A curved machine window has a metal frame that shows from outside. This part is the upright side of that frame. Left and right are the same, so 240 are needed a year.

Datum: the window's outer side edge; lengths run along the frame's front face from its lower end.

- The front face is straight for 38 mm, then curves rearward at a radius of 350 mm.
- A rib 6 mm thick stands behind it, flush with the outer side edge, and carries the window's loads.
- A 5 mm clear pane lies against its back, with its edge 9 mm from the datum. The frame should hide that edge and lap the pane by at least 5 mm.
- A lower rail and a top rail, both 1.5 mm thick, meet its inner edge flush. The top rail ends 64.4° into the curve.
- It is visible and wiped with alcohol.

The rib carries the load, so this strip only has to cover the pane's edge and join the two rails. I make it from 1.5 mm 304, the thickness of the rails, so the joints can be ground flush and polished after welding.

The width adds up from the datum: 6 mm of rib, 3 mm of air beside the pane and 7 mm of lap make 16 mm.

It is laser-cut as a flat strip and rolled to 350 mm on its front face. The first 38 mm stays straight. The curve runs through 64.6°, just past the end of the top rail, so that rail is joined over its full width. Along the front face the strip is about 432 mm long.

Such a thin strip loses nearly half its curve when it leaves the rolls, so it is rolled to about 190 mm to come out at 350 mm. Clamped to the rib for welding, it takes the true curve.

It has no holes, so one piece serves both sides.

The part in build123d (millimetres):

```python
"""Window stile.

x = 0 is the middle of its width, so its side edges lie at x = -8 and x = 8.
y runs rearward from the front of the hood, the machine's outer skin, which lies 5 mm in front of the strip.
z runs up from the floor, and the strip's lower end is at z = 907.
A station is the distance up along the hood's outer face from where that begins to curve.
"""

import math
from build123d import *

RIGHT, LEFT, BACK, FRONT, UP, DOWN = (Vector(v) for v in ((1, 0, 0), (-1, 0, 0), (0, 1, 0), (0, -1, 0), (0, 0, 1), (0, 0, -1)))
HEIGHT = 1300
SKIN = 1.5
GAP = 2
HOOD_R = 355
CURVE_Z, CURVE_END = HEIGHT - HOOD_R, HOOD_R * math.pi / 2
SILL = 905
LINTEL = 375
WINDOW_SET = 5
STILE = 16
TAIL = 25


def span(size, middle=0):
    return middle - size / 2, middle + size / 2


def skin(station, depth=0, x=0):
    """The point at a station of the hood, so deep under its outer face."""
    lean, radius = min(max(station, 0), CURVE_END) / HOOD_R, HOOD_R - depth
    return Vector(x, HOOD_R - radius * math.cos(lean) + max(station - CURVE_END, 0), CURVE_Z + radius * math.sin(lean) + min(station, 0))


def skin_line(start, end, depth, x):
    stations = [start, *(s for s in (0, CURVE_END) if start < s < end), end]
    edges = []
    for a, b in zip(stations, stations[1:]):
        first, middle, last = (skin(s, depth, x) for s in (a, (a + b) / 2, b))
        straight = ((first + last) / 2 - middle).length < 1e-6
        edges.append(Edge.make_line(first, last) if straight else Edge.make_three_point_arc(first, middle, last))
    return edges


def band(stations, depths, x, mode=Mode.ADD, at=Location()):
    """A strip that follows the hood between two stations, two depths and two values of x."""
    sides = [edge for depth in depths for edge in skin_line(*stations, depth, x[0])]
    ends = [Edge.make_line(*(skin(s, depth, x[0]) for depth in depths)) for s in stations]
    add(at * Solid.extrude(Face(Wire(sides + ends)), RIGHT * (x[1] - x[0])), mode=mode)


with BuildPart() as p:
    band((SILL + GAP - CURVE_Z, LINTEL + TAIL), (WINDOW_SET, WINDOW_SET + SKIN), span(STILE))

result = p.part
```
